A quarter-turn catch keeps the rear hatch of a table-top robot shut. This is its inner member, the one that grips. Heights are along the catch axis, outward from the hatch's outer face, in mm.
- Hatch skin: 0 to −2.2, with a 5.3 hole. The peg must not pull out through it.
- Fixed tab to grip: −5.0 to −7.4. Its keyhole is a 5 mm hole with a slot 4 wide that ends 5.2 from the axis. The peg goes in along the slot, turns 90 degrees and holds behind the tab.
- Knob outside: a socket 5.2 in diameter with flats 4.2 apart, from 1.2 to 3.6. An M2×14 screw has its head at 4.8 and points inward along the axis.
- Friction ring: a 5 × 1.5 O-ring round the spindle, squeezed between hatch and knob from 0 to 1.2. It draws the peg outward and keeps the catch where it is set.
- Pull on the hatch: 10 N by hand, many times a day.
- One per robot, 50 a year.

The pull runs along the axis, which is the weak direction of a peg printed upright. So the knob's steel screw carries it. The bore is 2.1 mm down to −4.7, then a 1.6 mm pilot. The screw bites over 4.5 mm and ends 1.5 mm inside the bit, past the joint between bit and shank.

The peg is PETG, printed standing on its bit. The bit is 3 mm wide, 2.6 mm thick and reaches 4.6 mm from the axis, so it overlaps the tab by 2.1 mm beyond the 5 mm hole. At 10 N its root bends with 10 × 1.55 / 2.9 = 5 MPa, along the layers. It runs 0.3 mm behind the tab, and its bevelled edges help it slide in.

A 7.4 mm collar bears against the inside of the hatch. It grows out of a 45 degree cone, so it needs no support. The 5 mm spindle ends in two flats, 4 mm apart, by which the knob turns it.

The model, in build123d:

```python
"""Catch peg."""

from functools import cache
from build123d import *

FIT = 0.2
GAP = 0.3
LEAD_IN = 0.3
PILOT = 1.6
CHEST_BACK = 35
BACK_T = 2.4
BACK_IN = CHEST_BACK - BACK_T
HINGE_Y = 37.3
HATCH_R = 2.7
HATCH_SKIN = 2.2
PEG_D = 4
SPINDLE_D = 5
SPINDLE_FLATS = 4
COLLAR_D = 7.4
BIT_W = 3
BIT_L = 4.6
BIT_T = 2.6
BIT_RAMP, PEG_BORE, PEG_THREAD_L = 0.6, 2.1, 5.6
SOCKET_H = 2.4
RING_GAP = 1.2
X, Y, Z = Vector(1, 0, 0), Vector(0, 1, 0), Vector(0, 0, 1)
ADD = Mode.ADD
CUT = Mode.SUBTRACT
LOW, UP = (Align.MIN,) * 3, (Align.CENTER, Align.CENTER, Align.MIN)


def block(xs, ys, zs, mode=ADD):
    """A box between two values of x, of y and of z."""
    with Locations((min(xs), min(ys), min(zs))):
        Box(*(abs(b - a) for a, b in (xs, ys, zs)), align=LOW, mode=mode)


def both(half):
    return -half, half


def prism(axis, span, corners, mode=ADD):
    """An outline drawn across an axis, extruded along it over the span. A third number rounds that corner."""
    plane = {"x": Plane.YZ.offset(span[0]), "y": Plane.XZ.offset(-span[0]), "z": Plane.XY.offset(span[0])}[axis]
    with BuildSketch(plane) as outline:
        Polygon(*[c[:2] for c in corners], align=None)
        for u, v, radius in (c for c in corners if len(c) == 3):
            fillet(outline.vertices().sort_by_distance((u, v, 0))[0], radius)
    extrude(outline.sketch, span[1] - span[0], dir={"x": X, "y": Y, "z": Z}[axis], mode=mode)


def boss(at, way, d, length, mode=ADD):
    with Locations(Plane(at, z_dir=way)):
        Cylinder(d / 2, length, align=UP, mode=mode)


def bore(at, way, d, depth, lead=LEAD_IN):
    """A hole from a face inward, with a lead-in at its mouth."""
    boss(at, way, d, depth, CUT)
    if lead:
        with Locations(Plane(at, z_dir=way)):
            Cone(d / 2 + lead, d / 2, lead, align=UP, mode=CUT)


SPINDLE_END = RING_GAP + SOCKET_H


@cache
def make_catch_peg():
    """The knob's screw runs down its whole length and threads into the bit, so that steel takes the pull on the hatch."""
    bit = BACK_IN - GAP - HINGE_Y - HATCH_R
    side = [(BIT_W / 2, bit - BIT_T), (BIT_W / 2, bit - BIT_RAMP), (BIT_W / 2 - BIT_RAMP, bit)]
    with BuildPart() as peg:
        boss((0, 0, bit - BIT_T), Z, PEG_D, BIT_T - bit)
        prism("x", (0, BIT_L), side + [(-y, z) for y, z in reversed(side)])
        with Locations((0, 0, -HATCH_SKIN - 2.4)):
            Cone(PEG_D / 2, COLLAR_D / 2, 1.7, align=UP)
        boss((0, 0, -HATCH_SKIN), -Z, COLLAR_D, 0.7)
        boss((0, 0, -HATCH_SKIN), Z, SPINDLE_D, HATCH_SKIN + SPINDLE_END)
        for s in (1, -1):  # flats that the knob turns it by
            block(both(SPINDLE_D), (s * SPINDLE_FLATS / 2, s * SPINDLE_D), (SPINDLE_END - SOCKET_H - FIT, SPINDLE_END), CUT)
        boss((0, 0, bit - BIT_T), Z, PILOT, PEG_THREAD_L, CUT)
        bore((0, 0, SPINDLE_END), -Z, PEG_BORE, SPINDLE_END - bit + BIT_T - PEG_THREAD_L, FIT)
    return peg.part


result = make_catch_peg()
```
